- One sheet of the toothed inner core of a 12-coil, 8-pole servo motor, 95 mm long in all. Datum: shaft axis.
- Rotor 46.5 across turns inside; a 47 mm bearing must pass through the bore at assembly.
- Ready-wound coils slide on from outside, one a tooth, before the outer ring goes on.
- Outer ring: 0.5 mm sheets, one to each of these. Twelve flats 40.8 from the axis, every 30°, each with a dovetail groove 4 wide at the neck, 5 at the floor, 1.5 deep.
- It carries 19.1 N m at peak, shared by the whole stack.
- Flux alternates at up to 333 Hz. Low cogging matters.
- 3.8 million sheets a year.

Coils that arrive from outside need teeth open at their outer ends, yet the sheet must stay in one piece. So the twelve teeth join at their tips, by bridges 0.5 mm thick. These close the slots toward the rotor, which lowers cogging, at the price of some leaked flux.

The bore is 47.5: the bearing passes with 0.25 mm a side, and the rotor runs with 0.5. Teeth are 7 mm wide with parallel sides, so a coil slides straight on.

Each tooth ends in a dovetail tongue for the ring's groove, which carries the torque. The ends stand 0.04 mm over the ring's flats across the star, to close the magnetic joint.

M400-50A in 0.5 mm matches the ring sheet for sheet, and a progressive die suits millions a year.

The part in CadQuery (millimetres):

```python
"""Stator lamination. The star of teeth."""

import math

import cadquery as cq

TEETH = 12
SHEET_T = 0.5
STATOR_BORE_D = 47.5
TOOTH_W = 7
TOOTH_NECK = 25.1
SLOT_FLOOR = 40.8
BRIDGE_T, BRIDGE_L = 0.5, 1.6  # the bridges between the tooth tips close the slots
DOVETAIL_NECK, DOVETAIL_W, DOVETAIL_H = 4, 5, 1.5  # the carbide dies round all corners of the sheets by 0.1; they are drawn sharp
STAR_FIT = 0.04  # across the teeth's ends: it closes the magnetic joint, and the dovetails carry the torque


def turned(point, angle):
    x, y = point
    c, s = math.cos(math.radians(angle)), math.sin(math.radians(angle))
    return x * c - y * s, x * s + y * c


HALF_SLOT = 180 / TEETH


def mirrored(side):
    """The corners of an outline that is symmetric about y, from those of its right side."""
    return [*side, *[(-x, y) for x, y in reversed(side)]]


def dovetail(root):
    """Right side of the tongue on a tooth that points along y."""
    return [(DOVETAIL_NECK / 2, root), (DOVETAIL_W / 2, root + DOVETAIL_H)]


ring, root = STATOR_BORE_D / 2 + BRIDGE_T, SLOT_FLOOR + STAR_FIT / 2
bridge = turned((-BRIDGE_L / 2, ring), -HALF_SLOT)
tooth = mirrored([bridge, (TOOTH_W / 2, TOOTH_NECK), (TOOTH_W / 2, root), *dovetail(root)])
star = [turned(point, 2 * HALF_SLOT * i) for i in range(TEETH) for point in tooth]

lamination = (
    cq.Workplane("XY")
    .polyline(star)
    .close()
    .extrude(SHEET_T)
    .cut(cq.Workplane("XY").circle(STATOR_BORE_D / 2).extrude(SHEET_T))
)

result = lamination
```
